Four posts tie a robot's curved front cover to a flat sheet-metal tray behind it. They are screwed to the tray first, and the cover is then bonded onto them. Later the cover comes off with its posts, by their screws, many times.

Datum: the screw hole's centre on the tray's front face.
- Tray: 2 mm thick, with a 4.5 mm screw hole and a 3.3 mm hole 8 mm above and 8 mm below it. An M4 x 8 screw comes from behind.
- Cover: inside radius 143 mm. Its upright axis lies 67 mm behind the tray's face, 110 mm toward the robot's middle.
- Two posts stand on the left and two, mirrored, on the right.
- Someone may lift the 20 kg robot by the cover: 50 N a post.
- Indoors. 200 a year.

The cover meets the post at about 50° from square, so the post's end is cut to the cover's own curve, less 0.1 mm for glue. Printed PA12 gives that face directly. A 12 x 22 mm section then has some 400 mm² of bond, and 50 N stresses it to only 0.12 MPa. Along the screw's line the post is about 24 mm long.

The screw goes in and out many times, so the post takes an M4 insert, melted into a 5.6 mm hole 6 mm deep. The hole runs on at 4.4 mm to a depth of 12, which leaves room for the screw's tip. A 5 mm hole would be 0.6 mm too narrow for the usual M4 insert, which would go in crooked and push melted plastic out onto the foot. At 5.6 mm, 3.2 mm of wall stays on each side.

A single screw would let the post turn before the glue sets. A 3 mm peg, 8 mm from the screw, stops that. The tray has a peg hole above and below, so the same post, turned over, fits the other side.

The part in build123d (millimetres):

```python
"""Front post. Pegged and screwed to the front tray before the shell is bonded on, so the frame is its jig."""

import math
from functools import cache
from build123d import *

WALL = 3  # formed shells; their inside lies on the tool and is exact, so all that is bonded sits there
BOND = 0.1
BARREL_R, BARREL_BALL_Z, BARREL_REAR_FLAT = 146, -298, 14  # the back is so much flatter than the front
SHEET = 2
UPRIGHT = 20
UPRIGHT_Y = 55
FRAME_Y = UPRIGHT_Y + UPRIGHT / 2
FRONT_POST_X, FRONT_POST_Z = 110, (-120, -288)
ON_END = (Align.CENTER, Align.CENTER, Align.MIN)
HANGING = (Align.CENTER, Align.CENTER, Align.MAX)


def turned(profile):
    """A body of revolution about z. Corners are (r, z); (r, z, radius) is reached by an arc."""
    with BuildPart() as body:
        with BuildSketch(Plane.XZ):
            with BuildLine():
                for a, b in zip(profile, profile[1:] + profile[:1]):
                    if len(b) > 2:
                        RadiusArc(a[:2], b[:2], b[2])
                    else:
                        Line(a[:2], b)
            make_face()
        revolve(axis=Axis.Z)
    return body.part


def bore(places, d, depth):
    """Plain holes, down from each place, in the part that is being built."""
    with Locations(*places):
        Cylinder(d / 2, depth, align=HANGING, mode=Mode.SUBTRACT)


FLIP = Rot(0, 180, 0)


@cache
def barrel_body(way, inset=0.0, past=0.0):
    """Front (way -1) or rear (way 1) half of the barrel, to past beyond the seam."""
    flat = BARREL_REAR_FLAT if way > 0 else 0
    r, top = math.hypot(BARREL_R, flat) - inset, 60 + inset
    whole = turned([(0, top), (r, top), (r, BARREL_BALL_Z), (0, BARREL_BALL_Z - r, r)])
    return (Pos(0, -flat, 0) * Rot(0, 0, -90 * way) * whole).solid().split(Plane((0, -way * past, 0), z_dir=(0, way, 0)))


FRONT_POSTS = [Pos(s * FRONT_POST_X, -FRAME_Y - SHEET, z) * Rot(0, 90 - 90 * s, 0) * Rot(90, 0, 0) for z in FRONT_POST_Z for s in (1, -1)]
FRONT_PEG = 8

with BuildPart() as post:
    Box(12, 2 * FRONT_PEG + 6, 50, align=ON_END)
    fillet(post.edges().filter_by(Axis.Z), 3)
    add(FRONT_POSTS[0].inverse() * barrel_body(-1, WALL + BOND), mode=Mode.INTERSECT)
    add(Pos(0, FRONT_PEG) * turned([(0, -3), (1, -3), (1.5, -2.5), (1.5, 1), (0, 1)]))
    bore([FLIP], 5.6, 6)  # heat-set insert M4
    bore([FLIP], 4.4, 12)

result = post.part
```
